Inside a plasma cleaner, a glass chamber and the radio-frequency coil round it hang between two upright insulating plates. Each plate needs a foot that ties it to the steel base. We need 600 a year.

Datum: the base's top face, and the plate's inner face.

- Plate: 6 thick, 120 wide, lower edge 8.5 above the base. Two 4.5 holes, 90 apart, 17.5 above the base. Screws come from the plate's outer side.
- Base: 1.5 steel, two 4.5 holes, 90 apart, 12 inward of the plate's inner face. Screws come from below.
- Nobody can hold a nut inside the coil once it is in place.
- The coil's lowest turn passes 51 above the base and carries current at about 10 MHz.
- Chamber and coil weigh 2.2 kg together; allow four times that, shared by two feet.

Four times 2.2 kg over two feet is 43 N each. A plain angle of 1.5 mm 5052 carries it: the plate's middle stands 15 from the base screws, so 645 N mm on a section of about 41 mm³ gives 16 MPa.

It is laser cut and folded once. Aluminium suits the place, since steel so near a 10 MHz coil would lose more power to induced currents.

The legs are 26 high and 20 wide, over the plate's full 120. The top edge stays 25 under the coil. All four holes are 5.4, for self-clinching M4 nuts pressed in beforehand, so both pairs of screws are driven from outside and no loose nut is needed within the coil. The upright pair sits at 17.5 and the floor pair 12 in, which keeps the two sets of screw ends apart.

CAD program (CadQuery, mm):

```python
"""Support angle."""

import cadquery as cq

CLINCH = {3: (4.2, 6.3, 1.5), 4: (5.4, 7.9, 2)}  # hole, body, height
SHEET_T = 1.5
PEDESTAL_W = 120
ANGLE_H, ANGLE_W, ANGLE_SCREW_U, ANGLE_SCREW_H, ANGLE_SCREW_IN = 26, 20, 45, 17.5, 12

# The section of a sheet folded at right angles, inner radius SHEET_T.
angle = (
    cq.Workplane("XZ")
    .moveTo(0, ANGLE_H)
    .lineTo(0, 2 * SHEET_T)
    .tangentArcPoint((2 * SHEET_T, 0), relative=False)
    .lineTo(ANGLE_W, 0)
    .lineTo(ANGLE_W, SHEET_T)
    .lineTo(2 * SHEET_T, SHEET_T)
    .tangentArcPoint((SHEET_T, 2 * SHEET_T), relative=False)
    .lineTo(SHEET_T, ANGLE_H)
    .close()
    .extrude(PEDESTAL_W / 2, both=True)
)

upright_holes = (
    cq.Workplane("YZ")
    .pushPoints([(y, ANGLE_SCREW_H) for y in (-ANGLE_SCREW_U, ANGLE_SCREW_U)])
    .circle(CLINCH[4][0] / 2)
    .extrude(SHEET_T)
)
base_holes = (
    cq.Workplane("XY")
    .pushPoints([(ANGLE_SCREW_IN, y) for y in (-ANGLE_SCREW_U, ANGLE_SCREW_U)])
    .circle(CLINCH[4][0] / 2)
    .extrude(SHEET_T)
)

result = angle.cut(upright_holes).cut(base_holes)
```
